This part joins a carriage's upright side plate to two rail blocks that run under a track cover. Quantity: 240 a year, two per robot, one design for either side.

Datum is the track's centre line (x), the carriage's mid-length (y) and the floor (z). The side plate is mild steel, with its inner face at x 440. The blocks' tops are at z 99, centred at x 290, y ±300. Each has four M10 threads, 82 mm apart in x and 62 in y, and a grease port at its centre, with an O-ring 6 x 2 round it that seals against this part. The grease elbow above has an M6 thread.

A drive unit hangs below on four M10 screws at x 250 and 320, y ±55. It must shift slightly to set its gear's backlash.

Cables come down from inside the fixed cover, pass under its edge and rise beside the side plate, in a band 103 mm wide, centred at y 123. At this part's height they take the room from x 330 to the side plate. The fixed cover's lower edge is at z 124, x 420. Each block carries up to 4.6 kN when the arm above brakes hard.

Only 25 mm lies between the blocks and the cover's edge, so the part is a flat plate. I mill it from 15 mm S235, which welds well to the side plate. Its top is at z 113, 11 mm under the cover.

The load acts 150 mm from the weld: 4600 × 0.15 = 690 N m. On the half weakened by the cable window, the block's load reaches the weld through the 222 mm of plate between the window and the plate's end. The bending stress there is about 83 MPa, well under the steel's yield of 235 MPa.

The window is 110 mm wide and 120 mm deep, with 10 mm inner corners. Over each block a flat seat is milled 1 mm deep into the underside, so only those areas need accuracy.

The drive's holes are 11 mm for M10, which gives 0.5 mm of shift each way. Over each grease port a hole runs straight through and is tapped M6 at the top, so the block is fed through the plate.

The part in OpenSCAD (millimetres):

```openscad
// Shoe.

$fn = 96;

eps = 0.01;

BRUSH_BREAK = 0.3;

// M10 clearance; M6 thread and its core
M10_CLEARANCE = 11;
M6 = 6;
M6_CORE = 5;

SEAT_Z = 51;
RAIL_X = 290;
BLOCK_HEIGHT = 48;
BLOCK_Y = 300;
BLOCK_PATTERN = [82, 62];
CARRIAGE_HALF = 470;
CARRIAGE_END = 400;
PLATE_THICK = 15;
SIDE_THICK = 30;
SIDE_IN = CARRIAGE_HALF - SIDE_THICK;
// the cables pass under the skirt here
WINDOW_Y = 123;
WINDOW_HALF = 55;
WINDOW_X = 320;
CORNER_R = 10;
BLOCK_TOP = SEAT_Z + BLOCK_HEIGHT;
SHOE_IN = 234;
SHOE_LOW = BLOCK_TOP - 1;
SHOE_SEAT = 345;
SHOE_TOP = SHOE_LOW + PLATE_THICK;
SHOE_DRIVE_X = 285;
SHOE_DRIVE_PATTERN = [70, 110];
SHOE_GREASE_DEPTH = 8;

module corners(across, x = 0, y = 0) {
    for (i = [-1, 1], j = [-1, 1])
        translate([x + i * across[0] / 2, y + j * across[1] / 2, 0])
            children();
}

// A hole of diameter d, down from the top of the plate
module drill(d, depth) {
    translate([0, 0, SHOE_TOP - depth])
        cylinder(d = d, h = depth + eps);
}

module through(d) {
    drill(d, PLATE_THICK + eps);
}

// A rectangular plate with its rims broken
module plate() {
    c = BRUSH_BREAK;
    width = SIDE_IN - SHOE_IN;
    length = 2 * CARRIAGE_END;
    translate([SHOE_IN, -CARRIAGE_END, SHOE_LOW])
        hull() {
            translate([0, 0, c])
                cube([width, length, PLATE_THICK - 2 * c]);
            translate([c, c, 0])
                cube([width - 2 * c, length - 2 * c, PLATE_THICK]);
        }
}

// A slice of the window, open towards the side; r1 and r2 flare its walls
module window_slice(z, h, r1, r2) {
    inset = WINDOW_HALF - CORNER_R;
    hull()
        for (x = [WINDOW_X + CORNER_R, SIDE_IN + 2 * CORNER_R], y = [-inset, inset])
            translate([x, WINDOW_Y + y, z])
                cylinder(r1 = r1, r2 = r2, h = h);
}

module window() {
    flare = BRUSH_BREAK + eps;
    window_slice(SHOE_LOW - eps, PLATE_THICK + 2 * eps, CORNER_R, CORNER_R);
    window_slice(SHOE_LOW - eps, flare, CORNER_R + flare, CORNER_R);
    window_slice(SHOE_TOP - BRUSH_BREAK, flare, CORNER_R, CORNER_R + flare);
}

module seat() {
    translate([SHOE_IN - 20, -55, SHOE_LOW - eps])
        linear_extrude(BLOCK_TOP - SHOE_LOW + eps)
            offset(r = CORNER_R) offset(delta = -CORNER_R)
                square([SHOE_SEAT - SHOE_IN + 20, 110]);
}

difference() {
    plate();
    window();

    for (y = [-BLOCK_Y, BLOCK_Y]) {
        translate([0, y, 0])
            seat();

        corners(BLOCK_PATTERN, RAIL_X, y)
            through(M10_CLEARANCE);

        // for an elbow over each block's grease port
        translate([RAIL_X, y, 0]) {
            through(M6_CORE);
            drill(M6, SHOE_GREASE_DEPTH);
        }
    }

    // their play sets the pinion's backlash
    corners(SHOE_DRIVE_PATTERN, SHOE_DRIVE_X)
        through(M10_CLEARANCE);
}
```
